This part holds a driven wheel's axle and its gearmotor on the side wall of a robotic mower. We need 40,000 a year. Measure z outward from the wall's pad, on the wheel axis.

The pad has a 54.4 mm port and screw bosses for 4.2 mm screws at (±30, ±26). The gearmotor comes from inside: 54 mm flange, 30 mm register 2 mm high, four M4 on a 46 mm circle, on the x and y axes, each with a 4.5 x 7 x 1 bonded sealing washer under its head. The axle runs in two 12 x 28 x 8 ball bearings that start at z 15 and z 31, with an 8 mm spacer between their inner rings. A 16 x 28 x 7 shaft seal sits outside them, and runs on a second spacer, 16 mm across, from z 39 to z 47; an O-ring seals that spacer to the axle. The turning wheel hub begins at z 47.

Loads: 44 N down at z 52, 50 N sideways at 111 mm radius, and 7 N m of motor torque. Hose water must not get past it into the wall.

The housing has to hold two bearings and a motor in line and keep water out. Die-cast A380 suits 40,000 a year. The motor's register and both 28 mm seats are then bored in one chucking, so they share an axis.

The sideways load gives 50 × 111 / 16 = 350 N on each bearing, and the weight adds up to 44 × 33 / 16 = 91 N, which a 3 mm wall round the seats carries. The shoulder between the outer rings is 7.8 mm wide, 0.2 less than the spacer, so tightening the axle never squeezes the balls. The outer seat runs on to the end at z 46.5 and takes the seal as well, 0.5 mm short of the hub.

The flange is 74 x 66 x 4 mm. A groove 1.5 mm deep in its face holds a 57 x 2 O-ring round the port. The motor's four screws pass through the flange inside that ring, so their holes are sealed by the bonded washers under the heads. Four ribs, 2.8 mm thick, brace the barrel at 45°, between the motor's screws.

The model, in FreeCAD:

```python
"""Drive housing."""

import math
import FreeCAD as App
import Part
from FreeCAD import Vector

FLANGE = (74, 66)
FLANGE_T = 4
PAD_SCREWS = [(30, 26), (-30, 26), (-30, -26), (30, -26)]
MOTOR_PCD = 46
MOTOR_PILOT = 30
BEARING_D = 28
BEARING_W = 8
BEARING_Z = (15, 31)
HOUSING_L = 46.5
BEARING_FLOAT = 0.2  # the housing's shoulder is this much narrower than the spacer, so the nut never loads the balls
ORING = (57, 2)


def rect(w, h, r=0, x=0, y=0):
    return [(x + i * w / 2, y + j * h / 2, r) for i, j in ((1, -1), (1, 1), (-1, 1), (-1, -1))]


def circle(r, count, start=0, x=0, y=0):
    return [polar(r, start + k * 360 / count, x, y) for k in range(count)]


def polar(r, angle, x=0, y=0):
    return x + r * math.cos(math.radians(angle)), y + r * math.sin(math.radians(angle))


def outline(w, h, r, x, z):
    """A closed rectangle of lines and corner arcs at height z."""
    if not r:
        points = [Vector(c[0], c[1], z) for c in rect(w, h, 0, x)]
        return Part.makePolygon(points + points[:1])
    centres = [(c[0], c[1]) for c in rect(w - 2 * r, h - 2 * r, 0, x)]
    edges = []
    for k, centre in enumerate(centres):
        start = 90 * (k - 1)
        following = centres[(k + 1) % 4]
        edges.append(Part.makeCircle(r, Vector(*centre, z), Vector(0, 0, 1), start % 360, start % 360 + 90))
        edges.append(Part.makeLine(Vector(*polar(r, start + 90, *centre), z), Vector(*polar(r, start + 90, *following), z)))
    return Part.Wire(edges)


def tan(angle):
    return math.tan(math.radians(angle))


def prism(w, h, z0, z1, draft=1, r=0, x=0):
    """A rectangle at z0, drawn to z1 and leaning in by its draft."""
    lean = (z1 - z0) * tan(draft)
    top = outline(w - 2 * lean, h - 2 * lean, r - lean if r else 0, x, z1)
    return Part.makeLoft([outline(w, h, r, x, z0), top], True, True)


def peg(x, y, z0, z1, d, draft=1):
    """A round boss or hole, d across at z0, leaning in toward z1."""
    return Part.makeCone(d / 2, d / 2 - (z1 - z0) * tan(draft), z1 - z0, Vector(x, y, z0))


def rib(r0, r1, angle, z0, z1, t=2):
    """A radial rib from r0 to r1, t thick at its root z0."""
    return prism(r1 - r0, t, z0, z1, 0.6, x=(r0 + r1) / 2).rotated(Vector(0, 0, 0), Vector(0, 0, 1), angle)


def turned(corners):
    """An outline (r, z), turned about z."""
    points = [Vector(c[0], 0, c[1]) for c in corners]
    return Part.Face(Part.makePolygon(points + points[:1])).revolve(Vector(0, 0, 0), Vector(0, 0, 1), 360)


r, (inner, outer) = BEARING_D / 2, BEARING_Z
bore = [(0, 0), (MOTOR_PILOT / 2 + 0.05, 0), (MOTOR_PILOT / 2 + 0.05, 2.5), (r + 0.3, 3.2), (r, inner), (r, inner + BEARING_W), (r - 1, inner + BEARING_W), (r - 1.1, outer - BEARING_FLOAT), (r, outer - BEARING_FLOAT),
        (r, HOUSING_L - 0.5), (r + 0.3, HOUSING_L), (0, HOUSING_L)]

housing = prism(*FLANGE, 0, FLANGE_T, r=8).fuse(peg(0, 0, 1, HOUSING_L, BEARING_D + 7.4, 0.8)).removeSplitter()
slope = turned([(0, 1), (32, 1), (32, FLANGE_T + 1), (r + 1, HOUSING_L - 8), (0, HOUSING_L - 8)])
ribs = [rib(r + 1, 31, a, 2, HOUSING_L, 2.8).common(slope) for a in range(45, 360, 90)]
housing = housing.multiFuse(ribs).removeSplitter()
housing = housing.cut(turned(bore))
housing = housing.cut(turned(rect(2.7, 3, 0, (ORING[0] + ORING[1]) / 2 + 0.3, 0)))
for x, y in PAD_SCREWS + circle(MOTOR_PCD / 2, 4):
    housing = housing.cut(peg(x, y, 0, FLANGE_T + 1, 4.5, -2))

result = housing.removeSplitter()
Part.show(result)
```
